- Carries a servo motor's torque into the first gear stage of a robot's base joint.
- Motor shaft: 24 mm across, ending 46 mm from the motor's flange, with an 8 x 7 x 32 mm key and an M8 thread in its end. A 30 mm collar on the shaft ends 10 mm from the flange.
- Retaining washer: 30 mm across, 4 mm thick, under an M8 cap screw.
- Mating wheel: spur, module 2, 84 teeth, 20°, 110 mm from the motor's axis, 42 to 58 mm from the flange. Its teeth are thinned by 0.1 mm.
- Room: a 60 mm bore that ends 61 mm from the flange.
- Up to 26 N m at peak and 3,900 rpm, reversing, in grease.
- Centre distance, run-out and hardening growth may add up to 0.25 mm.
- 3,000 a year, at low cost.

With 110 mm between centres and 84 teeth on the wheel, module 2 leaves 26 teeth here. The tip is 56 mm across, so it clears the room by 2 mm. At peak the teeth carry 26 / 0.026 = 1,000 N.

I turn it from 16MnCr5, broach the keyway, hob, case harden, and grind only the bore. Grinding the flanks would cost another operation. Instead the teeth are thinned by 0.1 mm; with the wheel's 0.1 mm that makes 0.2 mm of backlash, which takes up 0.2 / (2 tan 20°) = 0.27 mm of centre distance.

The teeth are 18 mm wide and overlap the wheel by 1 mm at each end, so small errors in height cost no contact. A 38 mm hub reaches back to the shaft's collar. At the free end a 33 mm counterbore, 12 mm deep, swallows washer and screw head, and 7 mm of steel stays under the tooth roots.

The part in build123d (millimetres):

```python
"""J1 pinion."""

import math
from functools import cache
from types import SimpleNamespace as Sizes
from build123d import *

LEAD = 0.5
LARGE = dict(square=130, plate=12, body=120, corner=64, pilot=(110, 5), circle=145, m=8, collar=(30, 10), shaft=(24, 46), key=(8, 7, 32), end=8, rotor=70, cap=(76, 35), brake=40, ring=(114, 2.5))
MOTOR = {
    "J1": Sizes(**LARGE, length=205, sockets=[((0, 79, -165), (0, 0, 1), 28, "M23"), ((-32, 72, -165), (0, 0, 1), 15, "M12 8")]),
    "J2": Sizes(**LARGE, length=235, sockets=[((-14, 79, -165), (0, 0, 1), 28, "M23"), ((22, 72, -165), (0, 0, 1), 15, "M12 8")]),
    "J3": Sizes(square=90, plate=8, body=86, corner=44, pilot=(80, 3), circle=100, m=6, collar=(18, 9), shaft=(14, 35), key=(5, 5, 20), end=5, rotor=52, cap=(70, 25), brake=32, ring=(82, 2), length=155,
                sockets=[((5, 57, -80), (1, 0, 0), 21, "M17"), ((-5, 55, -114), (1, 0, 0), 15, "M12 8")]),
    "Wrist": Sizes(square=60, plate=7, body=59, corner=30, pilot=(50, 3), circle=70, m=5, collar=(13, 11), shaft=(9, 30), key=(3, 3, 16), end=3, rotor=34, cap=(58, 20), brake=26, ring=(52, 1.5), length=118,
                   sockets=[((-13, 0, -124), (0, 0, -1), 14, "M12 power 6"), ((13, 0, -124), (0, 0, -1), 14, "M12 8")]),
}
SPUR = {"J1": Sizes(m=2, pinion=26, wheel=84, hub=38, face=(41, 59), width=16, washer=(8.4, 30, 4), backlash=0.1),
        "J3": Sizes(m=1.5, pinion=21, wheel=84, hub=25, face=(22, 36), width=12, washer=(5.3, 20, 2.5), backlash=0.09),
        "Wrist": Sizes(m=1, pinion=20, wheel=40, hub=16, face=(18.5, 30.5), width=10, washer=(3.2, 12, 1), backlash=0.04)}


def polar(r, angle, at=(0, 0)):
    return at[0] + r * math.cos(math.radians(angle)), at[1] + r * math.sin(math.radians(angle))


def half_section(start, steps, side, lead=LEAD):
    """Points (radius, z) along the outside (side 1) or the bore (side -1) of a turned shape, with every outer corner chamfered."""
    points = []
    for k, (d, end) in enumerate(steps):
        for z, other, inward in ((start, k - 1, 1), (end, k + 1, -1)):
            proud = d > 0 and lead > 0 and (not 0 <= other < len(steps) or side * (d - steps[other][0]) > 2 * lead)
            points += [(d / 2 - side * lead, z), (d / 2, z + inward * lead)][::inward] if proud else [(d / 2, z)]
        start = end
    return points


def revolved(points):
    with BuildPart() as body:
        with BuildSketch(Plane.XZ):
            with BuildLine():
                Polyline(*points, close=True)
            make_face()
        revolve(axis=Axis.Z)
    return body.part


def stepped(start, outside, inside=0, lead=LEAD):
    inside = inside if isinstance(inside, list) else [(inside, outside[-1][1])]
    return revolved(half_section(start, outside, 1, lead) + half_section(start, inside, -1, lead)[::-1])


def flank(m, teeth, backlash):
    """Radius and half angle of a 20 degree involute tooth at its foot, middle and tip."""
    pitch = m * teeth / 2
    base = pitch * math.cos(math.radians(20))
    involute = lambda r: math.sqrt((r / base) ** 2 - 1) - math.acos(base / r)
    foot = max(base, pitch - 1.25 * m)
    return [(r, math.degrees((math.pi / 2 - backlash / m) / teeth + involute(pitch) - involute(r))) for r in (foot, (foot + pitch + m) / 2, pitch + m)]


FEATURES = []


def note(kind, **sizes):
    FEATURES.append(Sizes(kind=kind, **sizes))


def cut(shapes):
    add(shapes, mode=Mode.SUBTRACT)


def turned(start, outside, inside=0, lead=LEAD, root=0):
    """root: the radius in the corner of each shoulder."""
    note("turn", start=start, outside=outside, inside=inside if isinstance(inside, list) else [(inside, outside[-1][1])], lead=lead, root=root)
    shape = stepped(start, outside, inside, lead)
    for _, level in outside[:-1] if root else []:
        shoulder = shape.edges().filter_by(GeomType.CIRCLE).filter_by_position(Axis.Z, level - 0.01, level + 0.01)
        shape = shape.fillet(root, shoulder.sort_by(SortBy.RADIUS)[:1])
    add(shape)


def hobbed(stage, teeth, start, end):
    m = stage.m
    note("hob", m=m, teeth=teeth, backlash=stage.backlash, start=start, end=end)
    side, root, step = flank(m, teeth, stage.backlash), m * (teeth / 2 - 1.25), 360 / teeth
    with BuildSketch(Plane.XY.offset(start)) as gap:
        with BuildLine():
            one, other = [polar(r, a) for r, a in side], [polar(r, step - a) for r, a in side]
            ThreePointArc(*one)
            ThreePointArc(*other)
            Polyline(one[2], polar(side[2][0] + m, step / 2), other[2])
            Polyline(one[0], *([polar(root, side[0][1]), polar(root, step - side[0][1])] if side[0][0] > root else []), other[0])
        make_face()
    space = Solid.extrude(gap.sketch.face(), (0, 0, end - start))
    cut([Rot(0, 0, k * step) * space for k in range(teeth)])


def keyway(bore, key, start, end, turns=(0,)):
    """DIN 6885 keyways of a hub, the first toward +X."""
    reach = bore / 2 + {3: 1.4, 4: 1.8, 5: 2.3, 6: 2.8, 8: 3.3}[key[0]]
    note("keyway", w=key[0], reach=reach, start=start, end=end)
    cut([Rot(0, 0, turn) * Solid.make_box(reach, key[0], end - start, Plane((0, -key[0] / 2, start))) for turn in turns])


def pinion(size):
    s, motor = SPUR[size], MOTOR[size]
    start, bore, shaft_end = motor.collar[1], *motor.shaft
    inside = [(bore, shaft_end + 1), (s.washer[1] + 3, s.face[1])] if s.face[1] > shaft_end + 1 else [(bore, s.face[1])]
    with BuildPart() as gear:
        turned(start, [(s.hub, s.face[0]), (s.m * (s.pinion + 2), s.face[1])], inside, 0.3)
        keyway(bore, motor.key, start, inside[0][1])
        hobbed(s, s.pinion, *s.face)
    return gear.part


@cache
def make_j1_pinion():
    return pinion("J1")


result = make_j1_pinion()
```
